A camera bolts to this turning end of a gimbal motor, with its plate 25 mm above the motor's mounting face, the datum for all heights here. The plate brings four M2.5 screws on a 20 mm circle, entering at most 2.5 mm, and a boss 12.5 mm across and 12 mm long; two bearings of 15 mm bore sit at 8.6 to 12.6 and 17 to 21 mm, clamped with 0.9 kN by an M11 × 0.5 screw that ends at 12 mm and whose flange stops at 8.6 mm. A steel ring, 38 by 40 mm, reaches up to 23.8 mm and holds 22 magnets, 4 mm wide with tops at 21.7 mm, which need even spacing; fixed coils reach 21.9 mm, the side load is 4 N at 55 mm, the torque 0.25 N m, and 5,000 are made yearly.

The boss has to sink through the upper bearing, so face and hub are one piece of aluminium 6061. The thread and fits are turned in one chucking.

The recess is 13 mm across and 13 mm deep. Inside a 14.99 mm journal it leaves a 1 mm wall, and 0.9 kN over 44 mm² is only 21 MPa. A 16.8 mm shoulder at 21 mm bears on the upper inner ring. The hub ends at 9.1 mm, 0.5 mm short of the clamping flange, so the flange presses on the bearing and not on the hub.

The web's underside is at 22.5 mm, 0.6 mm clear of the coils. That gives the M2.5 holes 2.5 mm of depth, less a small countersink.

A 37.96 mm spigot centres the steel ring with room for adhesive. In its edge, 22 pockets 4.1 mm wide and 0.7 mm deep leave fingers that space the magnets and help to carry the torque.

The part in CadQuery (millimetres):

```python
"""Rotor cap. Output face and hub in one: the hub holds the recess and runs in both bearings."""

import math
import cadquery as cq

DRUM_D = 40
HEIGHT = 25
LAND_D, LAND_FOOT_D, LAND_H = 30, 30.8, 0.5
RIM_CHAMFER = 0.5
RECESS_D, RECESS_Z = 13, 12
MOUNT_PCD, MOUNT_COUNT, MOUNT_SINK_D = 20, 4, 3.2  # 4 x M2.5 on a circle of 20
MOUNT_THREAD = 2.5
MOUNT_DEPTH = 2.5
RING_TOP = 23.8
LEAD_IN, EDGE = 0.3, 0.15  # chamfers of fits and of plain edges
GLUE_PLAY = 0.04  # on the diameter of bonded seats
POLES = 22
RING_BORE = 38
MAGNET_W = 4
MAGNET_TOP = 21.7
BEARING_BORE = 15
BEARING_W = 4
JOURNAL_PLAY = 0.01
UPPER_Z, LOWER_Z = 17, 8.6
UPPER_TOP = UPPER_Z + BEARING_W
HUB_D, RING_SEAT_D = BEARING_BORE - JOURNAL_PLAY, RING_BORE - GLUE_PLAY
HUB_Z = LOWER_Z + 0.5  # it ends short of the shaft's flange, which bears on the inner ring alone
HUB_SHOULDER_D, LIP_BORE = 16.8, 35.4
WEB_Z = HEIGHT - MOUNT_DEPTH
POCKET_W = MAGNET_W + 0.1
SHAFT_D = 11


def half_section(outline):
    """The sketch to revolve about z, from (diameter, z) corners."""
    return cq.Workplane("XZ").polyline([(d / 2, z) for d, z in outline]).close()


def chamfered(corners):
    """An outline of (diameter, z) from square corners; a third number breaks that corner at 45 degrees."""
    outline = []
    for k, (d, z, *size) in enumerate(corners):
        if not size:
            outline.append((d, z))
            continue
        for to_d, to_z, *_ in (corners[k - 1], corners[(k + 1) % len(corners)]):
            step = size[0] / math.hypot((to_d - d) / 2, to_z - z)
            outline.append((d + (to_d - d) * step, z + (to_z - z) * step))
    return outline


face_z = HEIGHT - LAND_H
cap = half_section(chamfered([
    (RECESS_D, HEIGHT, EDGE), (LAND_D, HEIGHT), (LAND_FOOT_D, face_z), (DRUM_D, face_z, RIM_CHAMFER), (DRUM_D, RING_TOP),
    (RING_SEAT_D, RING_TOP), (RING_SEAT_D, UPPER_TOP, LEAD_IN), (HUB_D, UPPER_TOP), (HUB_D, HUB_Z, LEAD_IN),
    (SHAFT_D, HUB_Z, EDGE), (SHAFT_D, RECESS_Z), (RECESS_D, RECESS_Z)])).revolve(360, (0, 0, 0), (0, 1, 0))

# room for the coil ends
coil_room = (
    cq.Workplane("XY", origin=(0, 0, UPPER_TOP))
    .circle(LIP_BORE / 2)
    .circle(HUB_SHOULDER_D / 2)
    .extrude(WEB_Z - UPPER_TOP)
)
# the fingers between these pockets space and drive the magnets
pockets = (
    cq.Workplane("XY", origin=(0, 0, UPPER_TOP))
    .polarArray(RING_BORE / 2, 0, 360, POLES)
    .rect(RING_BORE - LIP_BORE + 1, POCKET_W)
    .extrude(MAGNET_TOP - UPPER_TOP)
)
cap = cap.cut(coil_room).cut(pockets)

cap = (
    cap.copyWorkplane(cq.Workplane("XY", origin=(0, 0, HEIGHT)))
    .polarArray(MOUNT_PCD / 2, 0, 360, MOUNT_COUNT)
    .cskHole(MOUNT_THREAD, MOUNT_SINK_D, 90, MOUNT_DEPTH)
)

result = cap
```
